Design the cover round the blades of a robotic mower. It hangs from the underside of the motor's cup, which is 70 mm across, and moves up and down with it. That underside is the datum, and the spindle is the axis.

The blades sweep a circle of 180 mm, 23 mm below the datum, at 2,900 rpm. Their screw heads reach down to 26.4 mm. The blade disc's rim, 77 mm in radius, comes up to 14 mm. A hub 36 mm across is already on the shaft when your piece goes on.

On a 50 mm circle are six holes. Those at 60, 180 and 300° from straight ahead take your M4 screws. The others hold screws with 8 mm heads, 3.1 mm high.

Stay within 101 mm of the axis. Grass must reach the blades from the front while standing. A thrown blade, 35 by 18 mm, carries about 0.6 J. 30,000 a year.

A guard that meets stones and perhaps a loose blade should give rather than crack, so I use PP, moulded with a wall of 2.6 mm.

It is a shallow bell of 98 mm radius whose rim hangs 31 mm below the cup. That is 8 mm below the blades and lower than their screw heads. The wall stands about 5 mm outside the blade tips.

At the front the rim is cut away over a width of 107 mm, rising to 19 mm at the middle. Grass comes in upright there instead of being pressed flat. The cut slopes, so the mould still opens straight.

Left open, this mouth wouldn't stop a loose blade: at the blades' height it measures 70 mm, and a blade is 18 mm wide. So six upright bars cross it, from the wall above it down to the rim and evenly spread there, each about 5 mm wide and lying between 95 and 100 mm from the axis. At the rim, where the mouth is widest and measures 97 mm inside the wall, they leave gaps of 10 to 11 mm, through which grass still comes in standing. The bars taper toward both halves of the mould, so it needs no slide for them.

The gaps are too narrow for a blade that flies flat, but one that has turned on edge could still slip through. Try the bars with thrown blades, flat and on edge, before the mould is made.

Eight ribs under the roof stiffen it and end 6 mm above the disc's rim. The middle hole, 37.5 mm, passes over the hub. Three holes of 4.4 mm take the guard's screws, and three of 8.6 mm clear the motor's screw heads, so the roof lies flat on the cup. Low ridges run down the outside.

The model, in build123d:

```python
"""Guard. z runs up along the spindle and x straight ahead; the cup's underside, the brief's datum, is at z = 83."""

import math
from itertools import pairwise
from build123d import *

CUT = Mode.SUBTRACT
DRAFT = 1
CUTTER_HUB_D = 36
GUARD_R, GUARD_Z, GUARD_MOUTH = 98, 52, [(82, 52), (100, 75)]
CUP_Z = 83
CUP_D = 70
MOTOR_PCD = 50


def tan(degrees):
    return math.tan(math.radians(degrees))


def polar(radius, degrees, x=0, y=0):
    return (x + radius * math.cos(math.radians(degrees)), y + radius * math.sin(math.radians(degrees)))


def outline(points):
    """A face with straight sides through (x, y) or (x, y, corner radius)."""
    with BuildSketch(mode=Mode.PRIVATE) as sketch:
        Polygon(*[p[:2] for p in points], align=None)
        for radius in {p[2] for p in points if len(p) > 2 and p[2]}:
            fillet([v for v in sketch.vertices() if any(len(p) > 2 and p[2] == radius and math.dist(p[:2], (v.X, v.Y)) < 1e-6 for p in points)], radius)
    return sketch.sketch.face()


def across(face, y0, y1):
    """A side view (x, z), drawn through the mower from y0 to y1."""
    return Solid.extrude(Plane.XZ.offset(-y0) * face, (0, y1 - y0, 0))


def side_view(*runs):
    """A face from runs of points: a list is joined by straight lines, a tuple by a smooth curve."""
    edges = []
    for run, following in zip(runs, (*runs[1:], runs[0])):
        edges += [Edge.make_spline([Vector(p) for p in run])] if isinstance(run, tuple) else [Edge.make_line(a, b) for a, b in pairwise(run)]
        edges.append(Edge.make_line(run[-1], following[0]))
    return Face(Wire(edges))


def oblong(x, y, length, width, radius):
    return [(x + a * length / 2, y + b * width / 2, radius) for a, b in ((-1, -1), (1, -1), (1, 1), (-1, 1))]


def prism(shape, z0, z1, draft=DRAFT):
    """An outline or face at z0, drawn to z1 and narrowing on the way."""
    face = Pos(0, 0, z0) * (outline(shape) if isinstance(shape, list) else shape)
    face = face if face.normal_at().Z * (z1 - z0) > 0 else -face
    return Solid.extrude_taper(face, (0, 0, z1 - z0), draft) if draft else Solid.extrude(face, (0, 0, z1 - z0))


def turned(profile, degrees=360):
    """A profile of (radius, z) or (radius, z, corner radius), turned about z."""
    return Solid.revolve(Plane.XZ * outline(profile), degrees, Axis.Z)


def peg(d, z0, z1, draft=DRAFT, bore=0):
    """A round boss or core pin that is d across at its free end z1 and widens toward its root z0."""
    high = abs(z1 - z0)
    return turned([(max(bore / 2 - high * tan(0.6), 0), z0), (d / 2 + high * tan(draft), z0), (d / 2, z1), (bore / 2, z1)])


def rib(a, b, thick, z0, z1, draft=0.6):
    """A rib from a to b, thick at its root z0."""
    side = (Vector(b) - Vector(a)).normalized().cross(Vector(0, 0, 1)) * (thick / 2)
    return prism([tuple(p)[:2] for p in (Vector(a) + side, Vector(b) + side, Vector(b) - side, Vector(a) - side)], z0, z1, draft)


def at(spots, solid):
    return [Pos(*spot) * solid for spot in spots]


def ring_of(count, solid, start=0):
    return [Rot(0, 0, start + 360 * k / count) * solid for k in range(count)]


MOTOR_HOLES = [polar(MOTOR_PCD / 2, 60 * k) for k in range(6)]


def guard_body(depth=0):
    return turned([(0, GUARD_Z - depth), (GUARD_R - depth, GUARD_Z - depth), (GUARD_R - 1.5 - depth, CUP_Z - depth, 6 - depth), (0, CUP_Z - depth)])


def guard_mouth():
    return across(side_view([*GUARD_MOUTH, (130, GUARD_MOUTH[1][1]), (130, GUARD_Z - 5), (GUARD_MOUTH[0][0] - 4, GUARD_Z - 5)]), -140, 140)


GUARD_WALL, GUARD_SEAMS = 2.6, 10
BARS, BAR_PITCH, BAR_W, BAR_R = 6, 9.2, 5.2, 100  # upright bars across the mouth, so many degrees apart: a loose blade is 18 wide


def mouth_bars(root, end):
    """The bars across the mouth, thickest at the height of their root."""
    return [Rot(0, 0, BAR_PITCH * (k - (BARS - 1) / 2)) * rib((GUARD_R - 6, 0), (BAR_R, 0), BAR_W, root, end) for k in range(BARS)]


with BuildPart() as guard:
    add(guard_body())
    add(ring_of(GUARD_SEAMS, prism(oblong(GUARD_R - 1, 0, 3.4, 3.4, 0), GUARD_Z, CUP_Z - 7, 2.6)))
    add(mouth_bars(GUARD_Z, CUP_Z - 7))  # outside the wall they narrow upward, for the mould's upper half
    add(guard_body(GUARD_WALL), mode=CUT)
    add(ring_of(8, rib((CUP_D / 2, 0), (GUARD_R - 3.5, 0), 1.8, CUP_Z - 1, CUP_Z - 8), 22.5))
    add(guard_mouth().cut(*mouth_bars(CUP_Z - 7, GUARD_Z - 1)), mode=CUT)  # the bars stay, and narrow downward under the wall, for the lower half
    add([peg(CUTTER_HUB_D + 1.5, CUP_Z - 3, CUP_Z, 0), *at(MOTOR_HOLES[1::2], peg(4.4, CUP_Z - 3, CUP_Z, 0)), *at(MOTOR_HOLES[::2], peg(8.6, CUP_Z - 3, CUP_Z, 0))], mode=CUT)

result = guard.part
```
